- The sliding member of an electric leg, between a piston inside the barrel and a collar outside.
- Datum: its seat in the piston. The collar's seat is 795 mm further up.
- Both sockets are 80.04 mm wide, 4 mm deep in the piston and 30 mm in the collar. Eight M6 screws come through each, on a 67.5 mm circle.
- It slides in a bronze bush, about 80.04 mm wide once pressed in, and a wiper, at up to 800 mm/s.
- A 50 mm ball screw enters it from below; the guide on the screw's tip is 54.5 mm wide. Air must escape as the screw enters.
- Load: 28.7 kN driving, 78 kN in a crash stop. The pinned leg is up to 2,066 mm long.
- Some dust outside. 120 a year.

Hollow piston rod is sold in exactly this form: S355, 80 mm outside to f7, ground and hard chromed, with a honed 55 mm bore. That leaves 0.07 to 0.1 mm in the bush. Buying it saves grinding and plating, and both running faces stay as delivered. The shop only saws it to 795 mm, grinds the ends square with short lead-ins, and drills and taps them.

The bore clears the tip guide by 0.5 mm. The 12.5 mm wall has room for eight M6 threads, 16 mm deep, in each end. In a crash each screw carries 9.8 kN, or 485 MPa, under half the yield of class 12.9.

The tube itself is lightly loaded: 78,000 / 2,425 = 32 MPa beside its end threads. Even if the whole 2,066 mm leg were this tube, it would buckle only at about 750 kN.

Two 8 mm holes, 22 mm from the piston's end, let the bore breathe into the barrel and take a hook spanner.

CAD program (FreeCAD, mm):

```python
"""Rod. Cut from hollow piston rod that is sold ground, hard chromed and polished, with a honed bore in which the tip guide slides."""

import math
import FreeCAD as App
import Part
from FreeCAD import Vector

TUBE_LEAD, TUBE_LEAD_L = 0.5, 3  # ground lead-in on barrel and rod
TUBE_SCREWS = 8
ROD_D, ROD_BORE, ROD_L, ROD_CIRCLE = 80, 55, 795, 67.5  # bore, length and screws
ROD_VENT_D, ROD_VENT_Z = 8, 22
Z = Vector(0, 0, 1)
PITCH = {5: 0.8, 6: 1, 8: 1.25, 10: 1.5, 12: 1.75, 14: 2, 16: 2, 20: 2.5}
DRILL_POINT = 0.3  # length of a drill's point, in diameters


def turned(profile):
    """A turned piece from half its section. Each corner is (diameter, z)."""
    points = [Vector(d / 2, 0, z) for d, z in profile]
    face = Part.Face(Part.makePolygon(points + points[:1]))
    return face.revolve(Vector(0, 0, 0), Z, 360)


def tapped(points, along, size, depth):
    """Tapped holes; a blind one is drilled three pitches deeper than its thread."""
    pitch = PITCH[size]
    core = round(size - pitch, 1) if size < 12 else size - pitch
    drilled = depth + 3 * pitch
    tool = turned([(0, 0), (size, 0), (size, depth), (core, depth), (core, drilled), (0, drilled + DRILL_POINT * core)])
    turn = App.Rotation(Z, along)
    return [tool.transformed(App.Placement(p, turn).toMatrix()) for p in points]


def tube_circle(d, z=0):
    """The screws in the rod's end; they stand clear of the two vents."""
    angles = [math.radians((180 + 360 * k) / TUBE_SCREWS) for k in range(TUBE_SCREWS)]
    return [Vector(d / 2 * math.cos(a), d / 2 * math.sin(a), z) for a in angles]


def end_holes(circle, length):
    return [*tapped(tube_circle(circle), Z, 6, 16), *tapped(tube_circle(circle, length), -Z, 6, 16)]


ROD_LEAD = [(ROD_D, ROD_L - TUBE_LEAD_L), (ROD_D - 2 * TUBE_LEAD, ROD_L)]
ROD_MOUTH = [(ROD_BORE + 2 * TUBE_LEAD, 0), (ROD_BORE, TUBE_LEAD_L)]
profile = [*reversed(ROD_MOUTH), (ROD_D, 0), *ROD_LEAD, (ROD_BORE, ROD_L)]

# both vents in one pass, straight across the rod
vents = Part.makeCylinder(ROD_VENT_D / 2, ROD_D + 2, Vector(-ROD_D / 2 - 1, 0, ROD_VENT_Z), Vector(1, 0, 0))
holes = [*end_holes(ROD_CIRCLE, ROD_L), vents]

result = turned(profile).cut(holes)
Part.show(result)
```
